- A furnace door is latched by a turning cam. This piece catches the cam, draws the door in and holds it.
- Datum, mm: x outward from the cam's axis, y inward from the back face of the door post, z up from the axis.
- Cam: 4 thick, 18 wide, tip at radius 32. It swings from straight down to straight outward. With the door home, its front face is at y 6.5.
- The door may still be 5 short of home when the cam arrives.
- Post: solid from x 20 outward. Its side flange has its inner face at x 36, with an inner bend radius of 1.5.
- Flange holes, 5.0 for M4: y 13.5, z 47 and 63.
- A switch lever reaches forward to y 7.5 between z 0 and 12; keep clear.
- Load: 44 N towards the post, with sliding.
- 400 a year.

The cam needs a ramp, then a flat to rest on, and the screws need depth further up. That is one stepped wedge, milled from S235 and blackened.

The ramp starts at z −21, only 0.7 mm thick, and climbs 5.8 mm at 17°, so it catches a door 5 mm short of home. From z −2 the land is flat at y 6.5, and the seal's load has no slope on which to turn the cam back. The cam overlaps it by 12 mm. The load presses the wedge on to the post, not on its screws.

The land stays thin up to z 40, which leaves the switch lever free. Above it a boss 20.5 mm deep takes two M4 threads, 11 mm long. The 5.0 mm flange holes allow some adjustment.

A 4.5 mm radius under the boss suits the cutter. A 1.2 mm chamfer relieves the corner at the post's bend.

CAD program (build123d, mm):

```python
"""Keeper, in the furnace's coordinates: the brief's datum lies at x 171, y 1.5, z 345, and the axes point the same way."""

from math import radians, tan
from build123d import *

RIGHT = (1, 0, 0)
UNDER = (Align.CENTER, Align.CENTER, Align.MAX)
CUT = Mode.SUBTRACT


def at(x, y, z, way):
    return Location(Plane((x, y, z), z_dir=way))


T = 1.5
M4 = 4
M4_CORE = 3.3
HALF = 210
POST = 188
NOTCH_W = 3
CAM_Y = 8
KEEPER_X, KEEPER_Y, KEEPER_Z, KEEPER_EDGE = (POST + NOTCH_W, HALF - 2 * T), 22, (324, 343, 385, 415), 1.2  # ramp, land, boss
RAMP, KEEPER_TAP = 17, 11  # the cam finds the toe with the door 5.5 short of home
KEEPER_SCREWS = [at(HALF - T, 15, z, RIGHT) for z in (KEEPER_Z[2] + 7, KEEPER_Z[3] - 7)]


def holes(places, d, depth=12):
    with Locations(*places):
        Cylinder(d / 2, depth, align=UNDER, mode=CUT)


toe, land, boss, top = KEEPER_Z
with BuildPart() as keeper:
    with BuildSketch(Plane.YZ.offset(KEEPER_X[0])) as outline:
        Polygon((T, toe), (CAM_Y - (land - toe) * tan(radians(RAMP)), toe), (CAM_Y, land), (CAM_Y, boss), (KEEPER_Y, boss), (KEEPER_Y, top), (T, top), align=None)
        fillet(outline.vertices().sort_by_distance((CAM_Y, boss))[0], 4.5)
    extrude(amount=KEEPER_X[1] - KEEPER_X[0])
    chamfer(keeper.edges().group_by(Axis.X)[-1].sort_by(Axis.Y)[0], KEEPER_EDGE)  # clears the post's bend
    holes(KEEPER_SCREWS, M4, T + KEEPER_TAP)
    holes(KEEPER_SCREWS, M4_CORE, HALF - KEEPER_X[0])

result = keeper.part
```
